- Hollow motor shaft of a robot's elbow; drives a reducer at one end and takes a brake at the other.
- Datum: its reducer end. Along the shaft, in mm:
  - 0 to 10: reducer's input cam, bored to suit, bonded
  - 11.5 to 16.5: seal for a 30 mm shaft
  - 18.5 to 25.5: bearing, bore 30, held both ways
  - 30.5 to 50.5: magnet ring, bore 40, bonded
  - 55.5 to 62.5: bearing, bore 30
  - 68.5 to 87: brake hub, bored to suit, bonded
  - 87.5 to 90.5: encoder ring, bored to suit
- A 20 mm shaft runs through it, steadied by a bush 23 mm outside and 15 mm long at the brake end. A second seal, in the cam's hub, keeps grease out of the gap between the two shafts.
- Torque up to 3 N m, 3,000 rpm, both ways.
- Grease at the reducer end must not pass the seal.
- One per robot, 100 a year.

At 3 N m the thinnest section, 28 mm across flats over a 23 mm bore, sees little more than 1 MPa. What counts is a hard track under the seal and bearing seats that run true, so I choose 42CrMo4, turned, hardened under the seal, and ground on both journals.

Both journals are 30.01 mm, a light press fit. The ends are 29.5 mm, so the bearings slide over them. The front bearing sits between a 33 mm shoulder and a snap ring in a groove 1.6 mm wide.

The magnet ring slides on from the brake end to a 39.95 mm seat and stops at a collar. The 0.05 mm is for adhesive.

Each end has two flats, 28 mm apart: 10 mm long for the cam, 22 mm for brake hub and encoder ring. They carry the torque by shape.

The bore is 22 mm, clear of the inner shaft, and opens to 23 mm over the last 15 mm for the bush. The shaft is 90.5 mm long.

CAD program (CadQuery, mm):

```python
"""Medium rotor shaft. Its reducer end, the brief's datum, lies at z = 10, and its brake end at z = 100.5."""

from math import hypot
import cadquery as cq

BOND = 0.05  # comes off a shaft that is bonded, and off the tubes' ends
JOURNAL_TIGHT = 0.01
LEAD_IN = 0.5

post_l = 25
READ_HEAD = (5, 6, 1.6)  # radial, along the track, thick
READ_GAP = 0.4
BEARING_W = 7
REAR_PROUD = 1  # the rear bearing floats, and stands this far out of its seat
SNAP_PLAY = 0.1
SNAP_GROOVE = (0.6, 0.5)  # deep, in a bore and on a shaft
ROTOR_OVERHANG, ROTOR_COLLAR = 1, 1.5

# strain wave reducer with its crossed roller bearing
case_l = 21
teeth_w = 11
# motor
stack = 18
winding_l = 28
rotor_bore = 40
# shafts
journal = 30
snap = (1.5, 2.3)  # rings that hold the front bearing: thickness, width
seal = (40, 5)  # outside, width
shaft_bore = 22
bush = (23, 15)  # outside, length
# brake
rear_lip = 4

# z runs from the housing's end face toward the cap
front_z = case_l + seal[1] + 1 + snap[0]
winding_z = front_z + BEARING_W + 1
stack_z = winding_z + (winding_l - stack) / 2
rear_z = winding_z + winding_l + 2
rear_bearing_z = rear_z - REAR_PROUD
washer_z = rear_bearing_z + BEARING_W
deck_z = rear_z + BEARING_W + rear_lip
board_z = deck_z + post_l
tail_z = board_z - READ_HEAD[2] - READ_GAP
wave_z = case_l - teeth_w
end_d = journal - 0.5  # both ends of the rotor shaft
flats = journal - 2
groove_w = snap[0] + SNAP_PLAY
shaft_groove = (journal - 2 * SNAP_GROOVE[1], front_z - groove_w)  # its floor's diameter, and its lower wall


def broken(corners):
    """An outline (r, z) in which each corner with a third number is chamfered by that much."""
    points = []
    for before, corner, after in zip(corners[-1:] + corners[:-1], corners, corners[1:] + corners[:1]):
        if len(corner) == 2:
            points.append(corner)
            continue
        for other in (before, after):
            share = corner[2] / hypot(other[0] - corner[0], other[1] - corner[1])
            points.append((corner[0] + share * (other[0] - corner[0]), corner[1] + share * (other[1] - corner[1])))
    return points


# From and to of the two ground seats; the front one is the seal's track too.
journals = (case_l, front_z + BEARING_W), (rear_bearing_z, washer_z + 1)


def rotor_shaft_profile():
    (a, b), (c, d) = journals
    end, ground, abut, seat = end_d / 2, (journal + JOURNAL_TIGHT) / 2, journal / 2 + 1.5, (rotor_bore - BOND) / 2
    rotor_from, rotor_to, bush_z = stack_z - ROTOR_OVERHANG, stack_z + stack + ROTOR_OVERHANG, tail_z - bush[1]
    collar = rotor_from - ROTOR_COLLAR
    return [(shaft_bore / 2, wave_z, 0.3), (end, wave_z, 0.3), (end, a - 1), (ground, a), (ground, b), (abut, b), (abut, collar), (seat + 1.5, collar), (seat + 1.5, rotor_from),
            (seat, rotor_from), (seat, rotor_to, LEAD_IN), (abut, rotor_to), (abut, c), (ground, c), (ground, d), (end, d + 1), (end, tail_z, 0.3),
            (bush[0] / 2, tail_z, 0.3), (bush[0] / 2, bush_z), (shaft_bore / 2, bush_z)]


# From and to of the pairs of flats that drive the wave generator and the brake's hub.
shaft_flats = (wave_z, case_l - 1), (deck_z + 1, tail_z)

shaft = cq.Workplane("XZ").polyline(broken(rotor_shaft_profile())).close().revolve(360, (0, 0, 0), (0, 1, 0))

groove = (
    cq.Workplane("XY", origin=(0, 0, shaft_groove[1]))
    .circle((journal + 1) / 2)
    .circle(shaft_groove[0] / 2)
    .extrude(groove_w)
)
shaft = shaft.cut(groove)

for a, b in shaft_flats:
    sides = (
        cq.Workplane("XY", origin=(0, 0, (a + b) / 2))
        .pushPoints([(side * (flats / 2 + 2), 0) for side in (-1, 1)])
        .box(4, journal, b - a)
    )
    shaft = shaft.cut(sides)

result = shaft
```
